- Covers the nut at each end of a motorcycle swingarm's pivot and finishes that end to the eye.
- Datum: the arm's side face, measured outward along the pivot. The arm's round boss is 58 mm across there; a step 21 mm high stands 30 mm behind the pivot's axis.
- Nut: 36 mm across flats, 41.6 across corners, from 1 to 30 mm.
- Axle: M24 thread up to 33 mm, then a plain tip of 19.9 mm diameter up to 49 mm.
- The arm swings 8 degrees while axle and nut stand still. The cap stays with the axle.
- It carries no load, but must not shake off, and must come off with a hand key. Nothing may show from the side or from above.
- Rain, road salt and washing.
- 120 a year, two per motorcycle.

The cap has to hold on the axle's tip, because that is the only still surface it can reach besides the nut. I turn it from 6061-T6 and polish it. It is 56 mm across, just inside the 58 mm boss, and starts 1 mm off the arm so that the swinging face doesn't rub.

A 44 mm bore, 33 mm deep, clears the nut's corners by 1.2 mm a side and swallows the thread. Behind it a 20 mm bore runs on to 48 mm depth and slides over the tip until it bottoms. An M6 set screw from below, 42 mm from the open end, grips the tip and can't be seen from the side. The wall there is 18 mm thick, so the screw has plenty of thread and sinks below the surface.

The end is domed by 5 mm. A groove 2 mm wide and 1.5 deep runs round the outside at 34 mm, beyond the large bore, where the section is thick.

The model, in CadQuery:

```python
"""Pivot cap. It covers the nut; a set screw from below holds it on the axle's tip.

Z runs outward from the cap's open end, which is 1 mm off the arm's side face; -Y is down.
SPOT_Z (that face) and PIVOT_END (the tip's end) are measured from the middle of the axle.
"""

import cadquery as cq

SPOT_Z = 147
PIVOT_END = 196
PIVOT_TIP_D = 20
END_CAP_D, END_CAP_L, END_CAP_DOME, END_CAP_SEAM, END_CAP_BORE, END_CAP_ROOM, END_CAP_SCREW_Z = 56, 54, 5, 34, 44, 33, 42
END_CAP_GROOVE = (53, 2)


def rod(d, z0, z1):
    return cq.Workplane("XY", origin=(0, 0, z0)).circle(d / 2).extrude(z1 - z0)


def domed(d, edge, height, corner):
    """A round cap, edge high at its rim and height in the middle."""
    rise = height - edge
    radius = ((d / 2) ** 2 + rise**2) / (2 * rise)
    ball = cq.Workplane("XY", origin=(0, 0, height - radius)).sphere(radius)
    return rod(d, 0, height).intersect(ball).faces("%CYLINDER").edges(">Z").fillet(corner)


def bush(d, bore, length):
    return cq.Workplane("XY").circle(d / 2).circle(bore / 2).extrude(length)


END_CAP_Z = SPOT_Z + 1


def pivot_cap_blank():
    return (
        domed(END_CAP_D, END_CAP_L, END_CAP_L + END_CAP_DOME, 2)
        .cut(bush(END_CAP_D + 1, *END_CAP_GROOVE).translate((0, 0, END_CAP_SEAM)))
        .cut(rod(END_CAP_BORE, 0, END_CAP_ROOM))
        .cut(rod(PIVOT_TIP_D, 0, PIVOT_END - END_CAP_Z))
    )


screw_hole = cq.Workplane("XZ", origin=(0, 0, END_CAP_SCREW_Z)).circle(6 / 2).extrude(END_CAP_D / 2)

result = pivot_cap_blank().cut(screw_hole)
```
